- Holds a folded rotor arm of a farm drone against the right side of the frame during road transport.
- Arm: a round tube, 50 mm across, about 4 kg with its motor. It swings in sideways, from outboard toward the frame. Its hinge is 250 mm from the clip and 750 mm from the motor, so a sideways jolt pulls at the clip with more than twice the force that it puts on the arm.
- Frame: a box beam 70 mm high with a flat side face. Datum: the beam's mid-line on that face. At the clip, the tube's axis lies 47 mm out from the face and 81 mm off the mid-line, and crosses the beam at 19 degrees. Four M4 rivet nuts sit flush in the face there, 53 mm apart along the beam and 27 mm to each side of the mid-line.
- The same piece serves the front arm (tube above the beam) and, turned round, the rear arm (tube below).
- The arm goes in and out by hand, with no loose parts.
- Fertiliser dust, sun and washing down.
- 6,000 a year.

The tube passes beyond the beam's edge, so the clip needs a flat foot on the beam and an arm that reaches out to a ring. I mould it in PA6-GF30, which springs and shrugs off fertiliser.

The ring is 35 mm wide, open on the outboard side. The draft thins its free jaw from 5.0 to 3.9 mm along the tube. The jaw ends in a lip that stands 7.6 to 7.2 mm in the tube's way, with a horn outside it to lead the tube in. I estimate 0.8 % strain as the jaw bends back. Retention on rough roads is to be tested.

A truss with two windows joins ring and foot, stiff without a thick lump of plastic. The mould opens along the tube, so ring, truss and windows need no slides, only 0.6 degrees of draft. The four 4.5 mm screw holes run across that direction and are drilled afterwards. They sit 53 × 54 mm apart in a foot 4.6 mm thick at most.

CAD program (CadQuery, mm):

```python
"""Right stowage clip, as it stands at the rear arm.

The origin lies in the plane of the beam's face, level with the tube's axis, not on the beam's mid-line.
x runs along the tube (0.6 degrees off, for draft), y outboard, z up toward the beam.
"""

import math
import cadquery as cq


def tan(a):
    return math.tan(math.radians(a))


SLOPE = 12
BEAM_H = 70
BEAM_W = 30
BEAM_Y = 200
BEAM_OUT = BEAM_Y + BEAM_W / 2
FOLD_X, FOLD_Y, FOLD_LEAN = 296, 262, 7
ALONG_BEAM = cq.Location((0, 0, 0), (0, 1, 0), SLOPE + FOLD_LEAN)
BACK_Y = FOLD_Y - BEAM_OUT
TUBE_D = 50
CLIP_X, CLIP_RING, CLIP_EAR, CLIP_DRAFT = 44, 35, 15, 0.6
CLIP = cq.Location((-282, BACK_Y, 0), (0, 0, 1), CLIP_DRAFT)
CLIP_LIP, CLIP_WALL, CLIP_BASE_T = 17.3, 5.1, 4.6  # before draft; the tube bends the lip back by up to 7.6, at a strain of 0.8 %
CLIP_TRUSS = [(0, 53.5), (0, 118), (-12, 118), (-58, 26), (-31, 15), (-8.7, 53, 2)]
CLIP_WINDOWS = [[(-1, 59), (-1, 114), (-9.5, 114, 1), (-27.5, 78.5, 0.6), (-10, 58.5, 2)], [(-13.4, 54.5, 0.6), (-29.8, 73.4, 0.6), (-54, 25), (-35, 17.5)]]
CLIP_MOUTH = [(0, 24.9), (-13, 25.5), (-13, 31), (-40, 31), (-40, -CLIP_LIP - 20), (-19.8, -CLIP_LIP), (0, -CLIP_LIP)]  # the free jaw has the lip
CLIP_HORN = [(-20.8, -CLIP_LIP - 0.4), (-42, -35), (-42, -38.6), (-39.5, -39.4), (-17.9, -CLIP_LIP - 4.4)]
CLIP_SCREWS = [(x, z) for x in (CLIP_X - 9, CLIP_X + CLIP_RING + 9) for z in (-27, 27)]
CLIP_TO_BEAM = CLIP.inverse * ALONG_BEAM * cq.Location((-FOLD_X, BACK_Y, 0))


def sketch(points):
    """A face through the corners; a third number rounds that corner."""
    face = cq.Sketch().polygon([p[:2] for p in points + points[:1]])
    for x, y, r in (p for p in points if len(p) > 2):
        face = face.vertices(cq.selectors.NearestToPointSelector((x, y, 0))).fillet(r).reset()
    return face


def prism(points, length, draft, y=0):
    """The outline in y and z, drawn along x and narrowing by the draft."""
    return cq.Workplane("YZ", origin=(0, y, 0)).placeSketch(sketch(points)).extrude(length, taper=draft)


def at_beam(body):
    return cq.Workplane(obj=body.val().moved(CLIP_TO_BEAM))


def clip_base_t(x):
    return CLIP_BASE_T - max(x - CLIP_X, 0) * tan(1.3)


def behind_clip_face():
    points = [(22, 60), (101, 60), *[(x, -clip_base_t(x)) for x in (101, CLIP_X, 22)]]
    return cq.Workplane("XY").polyline(points).close().extrude(42, both=True)


def make_left_stowage_clip():
    ring = cq.Workplane("YZ", origin=(0, -BACK_Y - 0.3, 0))
    x0, x1 = CLIP_X - CLIP_EAR, CLIP_X + CLIP_RING + CLIP_EAR

    clip = prism(CLIP_TRUSS, 100, CLIP_DRAFT)
    for window in CLIP_WINDOWS:
        clip = clip.cut(prism(window, 101, -CLIP_DRAFT))
    clip = clip.union(ring.circle(TUBE_D / 2 + CLIP_WALL).extrude(100, taper=CLIP_DRAFT))
    clip = clip.cut(ring.circle(TUBE_D / 2).extrude(101, taper=-CLIP_DRAFT))
    clip = clip.cut(prism(CLIP_MOUTH, 101, -CLIP_DRAFT, -BACK_Y))
    clip = clip.union(prism(CLIP_HORN, 100, CLIP_DRAFT, -BACK_Y))

    width = (
        cq.Workplane("XY")
        .box(CLIP_RING, 98, 150 + BEAM_H / 2 - 0.3, centered=False)
        .translate((CLIP_X, -100, -150))
    )
    clip = clip.intersect(at_beam(width))

    base = (
        cq.Workplane("ZX", origin=((x0 + x1) / 2, -CLIP_BASE_T - 1, 0))
        .placeSketch(cq.Sketch().rect(BEAM_H, x1 - x0).vertices().fillet(4))
        .extrude(CLIP_BASE_T + 1, taper=1)
        .intersect(behind_clip_face())
    )
    clip = clip.union(at_beam(base))

    holes = cq.Workplane("XZ", origin=(0, 1, 0)).pushPoints(CLIP_SCREWS).circle(4.5 / 2).extrude(8)
    return clip.cut(at_beam(holes))


result = make_left_stowage_clip().mirror("XZ")
```
